We need the lid under a micro servo's electronics. It also takes heat from them. Heights are from the gear deck, Z up; X from mid-length toward the output; mm.

It meets the middle case at Z -8, outline 20.5 x 8.2. From there two board seats at X 3.3 and a lip at the motor end reach into it, inside a round-ended outline 7.16 wide, centres X ±6.15. The board is 6.9 wide, X -8.95 to 7.9, underside Z -10.8. Transistors under it, X -8.5 to -3, need over 1 mm. A soft pad, 8 x 5.6 x 0.75, centred on X 3.3, must be squeezed to 0.6 against the board.

At the output end a rubber grommet, 2.9 high, is squeezed to 2.6 below the seam. It is 4.6 wide where it passes through the lid's end wall and 5.5 inside; these shoulders bear on the wall when the lead is pulled. Four M1 x 14 screws, heads 1.7 x 0.7, at X ±9.35, Y ±3.2, must end between Z 1.5 and 3.5. Nothing may go below Z -15. 1,500 yearly.

Heat has to leave through this lid, so it is aluminium, 6061-T6, milled and anodised like any part that gets handled.

The pad sets the main floor: 0.6 mm under the board is Z -11.4, and 0.4 mm of metal puts the outside at -11.8. The transistors won't fit in 0.6 mm. Rather than deepen the whole lid, I drop only the motor end by 1 mm, which gives them 1.6 mm, and join the two levels with a blended ramp.

Each corner is recessed 0.7 mm, so the screw heads end flush. The seats lie at Z -11.1 and -12.1, so the 14 mm screws end at Z 2.9 and 1.9. The room's floor steps up to Z -10.6 at both ends, so that the recesses don't break into it.

The same step is the floor of a 4.6 mm wide notch, 2.6 mm below the seam, that squeezes the grommet. The room is 7.2 mm wide, with 0.5 mm side walls, and fits round the middle case's lip and seats with 0.02 mm a side.

CAD program (CadQuery, mm):

```python
"""Bottom cover."""

import math
import cadquery as cq

LENGTH, WIDTH, EDGE_R = 20.5, 8.2, 0.5
MIDDLE_H = 8
COVER_H = 3.8
WALL, SKIN = 0.5, 0.4  # side walls; floor
ROOM_R = WIDTH / 2 - WALL
BULGE_H, RAMP_X, RAMP_R = 1, (-2.1, -0.6), 1.6  # the cover is deeper under the motor
RECESS_R, RECESS_H = 1, 0.7  # round the screw heads
SEAM_Z = -MIDDLE_H
BOTTOM_Z = SEAM_Z - COVER_H
SCREW_INSET = 0.9
SCREW_HOLE = 1.1
SCREWS = [(sx * (LENGTH / 2 - SCREW_INSET), sy * (WIDTH / 2 - SCREW_INSET)) for sx in (-1, 1) for sy in (-1, 1)]
OUTPUT_X = (LENGTH - WIDTH) / 2
POCKET_R = 1.3
BOARD_X = 5.5
FLOOR_Z = BOTTOM_Z + SKIN
LEDGE_Z, WELL_X = -10.6, -2.5
NOTCH_W = 4.6


def level(z):
    return cq.Workplane("XY", origin=(0, 0, z))


def stadium_room(x0, x1, radius, z):
    """Two half circles about x0 and x1, and the straights between them, from z up to the seam."""
    return level(z).center((x0 + x1) / 2, 0).slot2D(x1 - x0 + 2 * radius, 2 * radius).extrude(SEAM_Z - z)


def round_room(x0, x1, radius, z):
    """A half circle about x0, and straights to a square end with round corners at x1, from z up to the seam."""
    return (
        level(z)
        .moveTo(x0, radius)
        .threePointArc((x0 - radius, 0), (x0, -radius))
        .lineTo(x1, -radius)
        .lineTo(x1, radius)
        .close()
        .extrude(SEAM_Z - z)
        .edges("|Z")
        .edges(">X")
        .fillet(POCKET_R)
    )


def head_seat(x):
    """Z of the seat of a case screw's head."""
    return BOTTOM_Z + RECESS_H - (BULGE_H if x < 0 else 0)


def recess(x, y):
    """The recess round the screw at x, y; it is open to the corner."""
    return (
        level(head_seat(x))
        .center(x + math.copysign(RECESS_R, x), y + math.copysign(RECESS_R, y))
        .rect(4 * RECESS_R, 4 * RECESS_R)
        .extrude(-RECESS_H)
        .edges("|Z")
        .fillet(RECESS_R)
    )


# The underside is deep under the motor, then a blended ramp
cover = (
    cq.Workplane("XZ")
    .polyline([
        (-LENGTH / 2, BOTTOM_Z - BULGE_H),
        (RAMP_X[0], BOTTOM_Z - BULGE_H),
        (RAMP_X[1], BOTTOM_Z),
        (LENGTH / 2, BOTTOM_Z),
        (LENGTH / 2, SEAM_Z),
        (-LENGTH / 2, SEAM_Z),
    ])
    .close()
    .extrude(WIDTH / 2, both=True)
    .edges("|Y")
    .filter(lambda e: abs(e.Center().x) < LENGTH / 4)
    .fillet(RAMP_R)
    .edges("|Z")
    .fillet(EDGE_R)
)

for x, y in SCREWS:
    cover = cover.cut(recess(x, y))

# The board's room, which is narrower beside the screw recesses, and the well for the motor's bridge
cover = (
    cover
    .cut(stadium_room(-OUTPUT_X, OUTPUT_X, ROOM_R, LEDGE_Z))
    .cut(stadium_room(-BOARD_X, BOARD_X, ROOM_R, FLOOR_Z))
    .cut(round_room(-BOARD_X, WELL_X, ROOM_R, FLOOR_Z - BULGE_H))
)

notch = level(LEDGE_Z).center(LENGTH / 2, 0).box(WIDTH / 2, NOTCH_W, COVER_H, centered=(True, True, False))
screw_holes = level(SEAM_Z).pushPoints(SCREWS).circle(SCREW_HOLE / 2).extrude(-(COVER_H + BULGE_H))

result = cover.cut(notch).cut(screw_holes)
```
